Armour over a boxing toy robot's shoulder rides on the arm, swings up 60 degrees with it, and should be knocked off by a level blow yet push back on by a child's hand, with about 3 N to release it. From the shoulder's axis, the arm offers an upright blade 12.2 mm inboard, 2.4 mm thick and 5.6 mm wide, whose gabled tip ends 13.1 mm up; a conical pip, 2.4 mm across and 0.5 mm high, on the blade's inboard face 3.6 mm up; and a root 6.4 mm thick that slopes down and outward at 39 degrees. The fixed joint, 15 mm across and 14.4 mm long, stands on a bracket from the body, the helmet comes within 20.5 mm inboard at 4 mm below the axis, and the chest within 22.5 mm lower down. The armour plates on chest and back come closer: within 21.7 mm at 9 to 15 mm below the axis and, in lobes that lie no more than 15 mm fore and aft of the arm's middle, within 6.3 mm at 28 mm below. Both shoulders need one, 400,000 a year.

The shell has to hold in a spin and let go in a fight, so the clip is shallow by intent. The blade's tip sits in a seat only 2 mm deep; a level blow tips the shell out of it.

A tongue, 1 mm thick and 4.4 mm wide, hangs between two rails on the blade's inboard side. A 2.3 mm hole in it takes the pip. To let go, the tongue has to bend about 0.5 mm; whether that takes 3 N must be tested on the first shots. A heel stands on the arm's root outboard of the axis and keeps the tongue on its pip.

The inner wall has a stepped notch, because that wall swings past the fixed bracket as the arm rises. The shell is the same front and back, so one mould serves both shoulders. It is ABS, tough and springy enough for the tongue, with 1.5 mm walls. Only the pip's hole needs a side pin in the mould.

The model, in build123d:

```python
"""Shoulder shell, in place on the left shoulder.

The shoulder's axis runs along Y through X = 42, Z = 123; X points outboard and Z up.
"""

import functools
import math
from build123d import *

WALL = 1.5
RIB = 1.2
DRAFT = 1
LEAST_DRAFT = 0.6
SLIP = 0.1
FAR = 200  # reach of trimming bodies
SHOULDER = (42, 123)
ARM_ROOT = -39
ARM_D = 6.2
ARM_ROOT_L = 9
BLADE_X = 29.8
BLADE = (2.4, 5.6)
PAULDRON = [(92, 19.6, 81.6, 24.5, 11), (101, 19.9, 75, 23.3, 11), (110, 20.5, 68.2, 21.9, 11), (119, 22.2, 61.2, 19.8, 10.8), (127, 24.6, 54.6, 17.1, 10.3), (133.4, 26.4, 49, 13.7, 9.3), (137.6, 27.6, 45.2, 10.2, 8)]
PAULDRON_CORNERS, PAULDRON_TIP = (2, 4.5, 4.5, 2), 66.7
PAULDRON_EDGE = [(-10, 109.6), (20, 109.6), (31, 94.2), (33.8, 93), (36.4, 94.4), (45, 112), (47.3, 114.8), (50.5, 115.4), (64, 111.2), (90, 111.2)]
PAULDRON_NOTCH = [(16.2, 90), (15, 113), (11.7, 113), (11.4, 118), (8.6, 118), (7.8, 133.6)]
PAULDRON_RIB, PAULDRON_RIB_Y = [(28.2, 136.6), (28.3, 138.6), (32.8, 138.6), (34, 139.8), (45, 139.8), (57.2, 127.8), (59.6, 122.6), (59.7, 120.2), (44.5, 136.6)], 5
PAULDRON_CREASE = [(46, 15.85, 112), (49.5, 11.9, 126), (62, 10.9, 111.2)]  # a facet between the flap and the outer panel
TONGUE, TONGUE_Z, RAIL_Y = (1, 4.4), 124.4, 4.5
SEAT_H, SEAT_FLARE, HEEL_X = 2, (8, 35), 48.7  # the blade's gabled head lies in a shallow seat, out of which a level blow lifts the shell
PIP_Z = 126.6
PIP_D = 2.4


def tan(degrees):
    return math.tan(math.radians(degrees))


def polar(radius, degrees, about=(0, 0)):
    return about[0] + radius * math.cos(math.radians(degrees)), about[1] + radius * math.sin(math.radians(degrees))


def flipped(points):
    return [(-x, y) for x, y in reversed(points)]


def both(half):
    """A whole outline from its right half."""
    return [*half, *(p for p in flipped(half) if p[0])]


def oblong(at, width, height):
    return [(at[0] + u * width / 2, at[1] + v * height / 2) for u, v in ((-1, -1), (1, -1), (1, 1), (-1, 1))]


def beside(before, point, after, by):
    """A corner of a line, moved to the line's left."""
    a, b = (Vector(*point) - Vector(*before)).normalized(), (Vector(*after) - Vector(*point)).normalized()
    way = (a + b) * (by / (1 + a.dot(b)))
    return point[0] - way.Y, point[1] + way.X


def inset(points, by):
    following = [*points[1:], points[0]]
    turn = math.copysign(1, sum(a[0] * b[1] - a[1] * b[0] for a, b in zip(points, following)))
    return [beside(a, p, b, by * turn) for a, p, b in zip([points[-1], *points], points, following)]


def stroke(line, width):
    """The outline of a bar along a bent line."""
    ends = [tuple(2 * p - q for p, q in zip(*pair)) for pair in (line[:2], line[:-3:-1])]
    run = [ends[0], *line, ends[1]]
    left, right = ([beside(*run[k:k + 3], side * width / 2) for k in range(len(line))] for side in (1, -1))
    return right + left[::-1]


def ring(points, z=0):
    return Wire.make_polygon([(x, y, z) for x, y in points])


def prism(points, z0, z1, draft=DRAFT):
    """An outline at z0, drawn to z1 with its draft."""
    if not draft:
        return Solid.extrude(Face(ring(points, z0)), (0, 0, z1 - z0))
    return Solid.make_loft([ring(points, z0), ring(inset(points, abs(z1 - z0) * tan(draft)), z1)], ruled=True)


def post(at, d, z0, z1, draft=DRAFT):
    """A round post or core pin, d across at z0."""
    plane, length = Plane((*at, z0), x_dir=(1, 0, 0), z_dir=(0, 0, z1 - z0)), abs(z1 - z0)
    return Solid.make_cone(d / 2, d / 2 - length * tan(draft), length, plane) if draft else Solid.make_cylinder(d / 2, length, plane)


def through(points, y0=-FAR, y1=FAR):
    """An outline in X and Z, drawn along Y."""
    return Plane.XZ * prism(points, -y1, -y0, 0)


def cut(*bodies):
    add(list(bodies), mode=Mode.SUBTRACT)


def from_shoulder(angle, along, aside):
    return polar(aside, angle + 90, polar(along, angle, SHOULDER))


PAULDRON_CEILING = PAULDRON[-1][0] - WALL
BLADE_FACE = BLADE_X - BLADE[0] / 2


def blade(foot, grow=0):
    """The slightly tapered post on the arm that carries the shoulder shell; its head is a gable, with a lead-in on the outer side."""
    (thick, width), (lead, gable), eaves = BLADE, (SEAT_H * tan(angle) for angle in SEAT_FLARE), PAULDRON_CEILING - SEAT_H
    shaft, head = oblong((BLADE_X, 0), thick, width), oblong((BLADE_X - lead / 2, 0), thick - lead, width - 2 * gable)
    rows = [(shaft, foot, (eaves - foot) * tan(LEAST_DRAFT)), (shaft, eaves, 0), (head, PAULDRON_CEILING, 0)]
    return Solid.make_loft([ring(inset(outline, -grow - taper), z) for outline, z, taper in rows], ruled=True)


def arm_root(length=ARM_ROOT_L, grow=0):
    return stroke([SHOULDER, from_shoulder(ARM_ROOT, length, 0)], ARM_D + 2 * (SLIP + grow))


@functools.cache
def pauldron_body(wall=0):
    sections, top = [], PAULDRON[-1][0]
    for z, x0, x1, y0, y1 in PAULDRON:
        rise = wall * ((z - PAULDRON[0][0]) / (top - PAULDRON[0][0])) ** 6
        x0, x1, y0, y1 = x0 + wall, x1 - 1.35 * wall + 0.9 * rise, y0 - 1.07 * wall, y1 - 1.07 * wall
        corners = [Vector(x, y, z - rise) for x, y in ((x0, -y0), (x1, -y1), (x1, y1), (x0, y0))]
        edges, radii = [], [r - 0.8 * wall for r in PAULDRON_CORNERS]
        for k, (corner, r) in enumerate(zip(corners, radii)):
            before, after = corners[k - 1], corners[(k + 1) % 4]
            way = (after - corner).normalized()
            edges += [Edge.make_bezier(corner + (before - corner).normalized() * r, corner, corner + way * r), Edge.make_line(corner + way * r, after - way * radii[(k + 1) % 4])]
        sections.append(Wire(edges))
    a, b, c = (Vector(x, y - 1.07 * wall, z) for x, y, z in PAULDRON_CREASE)
    facet = Plane(a, z_dir=(b - a).cross(c - a)) * prism(oblong((0, 0), FAR, FAR), 0, FAR / 8, 0)
    return Solid.make_loft(sections).cut(facet, facet.mirror(Plane.XZ))


def under_pauldron():
    """Below the shell's lower edge, and the stepped notch in its inner wall."""
    edge = through([*PAULDRON_EDGE, (PAULDRON_EDGE[-1][0], 0), (PAULDRON_EDGE[0][0], 0)])
    return [edge, Plane.YZ * prism(both(PAULDRON_NOTCH), PAULDRON_EDGE[0][0], BLADE_X, 0)]


def tongue_hole():
    """The hole in the shell's tongue that takes the pip on the arm's blade."""
    return Plane.YZ * post((0, PIP_Z), PIP_D - SLIP, 0, BLADE_X - 1, 0)


root, inside = PAULDRON_CEILING + 0.5, pauldron_body(WALL / 2)
with BuildPart() as shell:
    add(pauldron_body())
    for side in (1, -1):
        y = side * PAULDRON_RIB_Y
        add(through(PAULDRON_RIB) & prism(oblong((0, y), FAR, 1.8), PAULDRON_EDGE[-1][1], FAR * 0.75, LEAST_DRAFT))
    cut(pauldron_body(WALL))
    cut(prism(oblong((PAULDRON_TIP + FAR / 2, 0), FAR, FAR), 0, FAR, 0))
    cut(*under_pauldron())
    # slotted clip: a springy tongue between two rails, under the seat of the arm's blade
    add([prism(oblong((BLADE_FACE - SLIP - TONGUE[0] / 2, y), TONGUE[0], width), TONGUE_Z, root, -LEAST_DRAFT) & inside for y, width in ((0, TONGUE[1]), (RAIL_Y, 1.8), (-RAIL_Y, 1.8))])
    add(prism(oblong((BLADE_X + RIB / 4, 0), BLADE[0] + 1.5 * RIB, BLADE[1] + RIB), PAULDRON_CEILING - SEAT_H, root, -DRAFT) & inside)
    cut(blade(TONGUE_Z, SLIP / 2), tongue_hole())
    # a heel stands on the arm's root and keeps the tongue on its pip
    add((prism(oblong((HEEL_X, 0), 3.4, 1), SHOULDER[1] - 2, root, -LEAST_DRAFT) & inside) - through(arm_root(FAR, SLIP / 2)))

result = shell.part
```
